- Swings a walking toy's left leg ±10° about the hip, and by a lever its left arm ±20° about the shoulder. Datum: hip axis; x outward from the toy's middle. Sizes in mm.
- Acetal crank pin, 3 across, x 20.1–23.2: circles at radius 2.5 about an axis 14.4 ahead, on a line rising 12°.
- Arm lever, x 23–25.4, slot 3.2 wide: to be driven from 34.2 above the hip. It turns about the shoulder, 50 above the hip, and the arm slips on it at 0.05 N·m. Its finger, 6.9 above the shoulder, turns the head by horns 8.4 from the neck's axis; the head slips at 0.05 N·m too.
- Fixed steel hip pin, 3 across, ends at x 16; its rib ends at x 9.9.
- Torso wall, x 26.6–28.4, bore 8.12.
- Leg wall, x 29–31.4, bore 6.1, load centre x 35.2. The leg slips on the rocker at 0.2 N·m.
- Clutch cap beyond it: socket 6.1 round with flats 4.66 apart, from x 31.6 to 33. A 2.6 × 8 tapping screw holds it, head seat at x 34.6.
- Weight on the leg: up to 4.7 N. Rooms may be damp.
- 100,000 a year.

One polyamide moulding joins crank, arm and leg, and runs against the crank's acetal pin. Its 2.5 mm plate lies at x 20.3 to 22.8, between crank and arm lever.

The forward fork is open, with a 3.2 mm slot. If a child holds leg, arm and head, the head puts 0.05 × 6.9 / 8.4 = 0.041 N·m on the arm lever, and arm and head add 0.091 × 34.2 / 15.8 = 0.20 N·m to the leg's 0.2. With the crank pin farthest out, the three clutches put 0.40 / 0.0169 = 24 N on a prong, 5.3 mm from its root. The root is 2.9 mm wide, so the stress is 125 / 3.5 = 36 MPa; damp polyamide yields at about 40. That leaves little: if the first mouldings, damp and with all three held, bend there, the root must be made wider. A 3 mm pin at the top drives the arm.

The leg hangs outside the torso wall, so one bearing would let it tilt. A long sleeve runs on the hip pin, and a journal runs in the wall 14 mm further out. The pin then carries 4.7 × 7.7 / 14 = 2.6 N. The journal is 7.92 mm, because polyamide grows in damp air.

Beyond it, a 6 mm spigot carries the leg, and two flats 4.6 mm apart turn the cap.

The model, in FreeCAD:

```python
"""Left rocker."""

import math
import FreeCAD as App
import Part
from FreeCAD import Vector

WALL = 1.8  # head and torso
THIN = 1.6  # limbs, lenses and ribs
DRAFT, RIB_DRAFT = 0.7, 0.6
FIT = 0.1  # gap at each face of a trapped piece
SNUG = 0.12  # play on the diameter of the bearings at hips, ankles and links, which hold the robot upright
LEAD_IN = 0.3  # chamfer on pegs and bores
SCREW_L = 8
PILOT = 2.1
LEG_X = 35.2
STRIDE = 10
HIP_WALL = 28.4
PIN_RIB_X = 8.5
CRANK_REACH, CRANK_RISE = 14.4, 12  # of the crank's axis from the hips: distance, and degrees above straight ahead; the gearbox leans back as much
CRANK_R = round(CRANK_REACH * math.sin(math.radians(STRIDE)), 2)
PIN_D = 3
ROCKER_X, ROCKER_L, ROCKER_W = (20.3, 22.8), 34.2, 7.4
FORK_W = 9
FORK_END = 15.9
HUB_D, HIP_PIN_L, SLEEVE_X, SLEEVE_D = 8, 32, PIN_RIB_X + THIN + 0.3, 5.6
HUB_SWELL = 0.08  # comes off the rocker's journal, which grows in damp air
HIP_SPIGOT = 6
HIP_KEY = 4.6
HIP_KEY_END = 33
HIP_PAD = 2.4
LEVER_X = (23, 25.4)
THIGH_IN = 6.2
X_AXIS = Vector(1, 0, 0)


def prism(points, start, end):
    """An outline of (y, z) points drawn out along x from start to end; its first three points make an arc."""
    corners = [Vector(start, y, z) for y, z in points]
    arc = Part.Arc(*corners[:3]).toShape()
    sides = Part.makePolygon(corners[2:] + corners[:1])
    return Part.Face(Part.Wire([arc] + sides.Edges)).extrude(Vector(end - start, 0, 0))


def turned(profile):
    """A profile of (x, radius) turned about x."""
    corners = [Vector(x, 0, r) for x, r in profile]
    return Part.Face(Part.makePolygon(corners + corners[:1])).revolve(Vector(0, 0, 0), X_AXIS, 360)


def post(d, start, end, draft=DRAFT):
    """A boss, pin or hole, d across at start; with draft it grows toward end."""
    long = abs(end - start)
    return Part.makeCone(d / 2, d / 2 + long * math.tan(math.radians(draft)), long,
                         Vector(start, 0, 0), Vector(math.copysign(1, end - start), 0, 0))


def peg(d, start, end):
    """A pin with a lead-in at its end."""
    return turned([(start, 0), (start, d / 2), (end - LEAD_IN, d / 2), (end, d / 2 - LEAD_IN), (end, 0)])


def hole(d, start, end, draft=0):
    """A hole with a lead-in at its mouth; with draft it narrows toward its end."""
    deep, way = abs(end - start), math.copysign(1, end - start)
    return turned([(start - 0.2 * way, 0), (start - 0.2 * way, d / 2 + LEAD_IN + 0.2), (start + LEAD_IN * way, d / 2),
                   (end, d / 2 - deep * math.tan(math.radians(draft))), (end, 0)])


def pilot(start, end, d=PILOT):
    """A cored hole for a tapping screw."""
    return hole(d, start, end, RIB_DRAFT)


def fork(start, end):
    """A slot for a pin, open and flared at its end."""
    r = PIN_D / 2 + FIT
    return prism([(start, -r), (start - r, 0), (start, r), (end - 1.2, r), (end + 1.2, r + 1.2),
                  (end + 1.2, -r - 1.2), (end - 1.2, -r)], *ROCKER_X)


def make_left_rocker():
    """About the hip axis: the crank's pin runs in its fork, its own pin swings the arm, its long sleeve runs on the hip pin, and its spigot carries the leg."""
    low, high = ROCKER_X
    thick = high - low
    tip = FORK_END + ROCKER_W / 2
    inside, face, pin_end = HIP_WALL - WALL - 0.25, LEG_X - THIGH_IN, LEVER_X[1] + 0.3
    sleeve, hub, journal, spigot_r = SLEEVE_D / 2, HUB_D / 2, (HUB_D - HUB_SWELL) / 2, HIP_SPIGOT / 2

    arm_w = ROCKER_W - 1
    disc = Part.makeCylinder(hub + 2.5, thick, Vector(low, 0, 0), X_AXIS)
    arm = Part.makeBox(thick, arm_w, ROCKER_L, Vector(low, -arm_w / 2, 0))
    arm_end = Part.makeCylinder(arm_w / 2, thick, Vector(low, 0, ROCKER_L), X_AXIS)
    prongs = prism([(FORK_END, ROCKER_W / 2), (tip, 0), (FORK_END, -ROCKER_W / 2), (CRANK_REACH - CRANK_R, -FORK_W / 2),
                    (0, -FORK_W / 2), (0, FORK_W / 2), (CRANK_REACH - CRANK_R, FORK_W / 2)], low, high)
    prongs = prongs.cut(fork(CRANK_REACH - CRANK_R - 0.3, tip))
    prongs = prongs.rotated(Vector(0, 0, 0), X_AXIS, 180 - CRANK_RISE)
    rocker = disc.multiFuse([arm, arm_end, prongs]).removeSplitter()

    axle = turned([(SLEEVE_X, 0), (SLEEVE_X, sleeve - 0.1), (low, sleeve + 0.1), (high, hub + 1), (inside - LEAD_IN, hub + 0.9), (inside, hub + 0.6), (inside, journal), (face, journal), (face, spigot_r),
                   (HIP_KEY_END - LEAD_IN, spigot_r - 0.04), (HIP_KEY_END, spigot_r - LEAD_IN), (HIP_KEY_END, 0)])
    rocker = rocker.fuse(axle)

    flat_l, flat_h = HIP_KEY_END - face - HIP_PAD, hub - HIP_KEY / 2
    for z in (HIP_KEY / 2, -hub):
        rocker = rocker.cut(Part.makeBox(flat_l, HUB_D, flat_h, Vector(face + HIP_PAD, -hub, z)))

    rocker = rocker.fuse(peg(PIN_D, high, pin_end).translated(Vector(0, 0, ROCKER_L)))
    rocker = rocker.cut(hole(PIN_D + SNUG, SLEEVE_X, HIP_PIN_L / 2 + 0.2))
    rocker = rocker.cut(post(PIN_D - 0.6, high, HIP_PIN_L / 2))
    rocker = rocker.cut(pilot(HIP_KEY_END, HIP_KEY_END - SCREW_L))
    return rocker.removeSplitter()


result = make_left_rocker()
Part.show(result)
```
